Design the cheek that carries the bearing end of a conveyor's drive roller. All sizes are from the roller's axis. The conveyor's side beam is an 80 mm high tube, centred on the axis, which stops 45 mm short of it; the cheek lies on the beam's outer face. A square flange bearing, 86 mm wide, sits on the cheek's outside with four M10 screws, 64 mm apart both ways. They pass its 12 mm flange.

The shaft is 32 mm thick where it crosses the cheek. Roller and shaft are one welded unit, so they must go in and out along the conveyor, from the open end. The belt pulls this bearing toward the beam with up to 600 N, about 15 mm outside the cheek. Indoors, dry. 60 a year.

Because the roller can't be threaded through a closed hole, the cheek is a fork: a slot 36 mm wide, open at the end, leaves 2 mm on each side of the 32 mm shaft. The flange bearing then closes it.

It is laser-cut from 10 mm S235, welded to the beam and painted. Ten millimetres gives the M10 screws one diameter of thread, so no nuts are needed behind. The plate is 96 mm high at the bearing, 5 mm more than the flange above and below, and tapers to the beam's 80 mm. It reaches back 140 mm from the axis, of which 95 lie on the beam for the weld.

The belt's 600 N is small here. Through the screw holes the two prongs keep 2 × 20 × 10 = 400 mm², so the pull alone makes 1.5 MPa. Acting 20 mm from the plate's middle, it also bends the prongs: 600 × 20 / (40 × 10² / 6) = 18 MPa.

CAD program (CadQuery, mm):

```python
"""Bearing plate."""

import cadquery as cq


def grid(xs, ys):
    return [(x, y) for x in xs for y in ys]


BEAM = (40, 80, 5)
HEAD_PLATE_T = 10
BARREL_D = 32
UCF_BOLTS = grid((-32, 32), (-32, 32))
low = -48
high = 48
nose = 48
bolts = UCF_BOLTS
size = 10

mouth = BARREL_D / 2 + 2
plate = (
    cq.Workplane("XY")
    .polyline([(-140, -BEAM[1] / 2), (-nose, low), (nose, low), (nose, high), (-nose, high), (-140, BEAM[1] / 2)])
    .close()
    .extrude(HEAD_PLATE_T)
    .faces(">Z")
    .workplane(origin=(0, 0, HEAD_PLATE_T))
    .moveTo(nose / 2, 0)
    .rect(nose, 2 * mouth)
    .cutThruAll()
    .pushPoints([(0, 0)])
    .hole(2 * mouth)
    .pushPoints(bolts)
    .hole(size)
)

result = plate
```
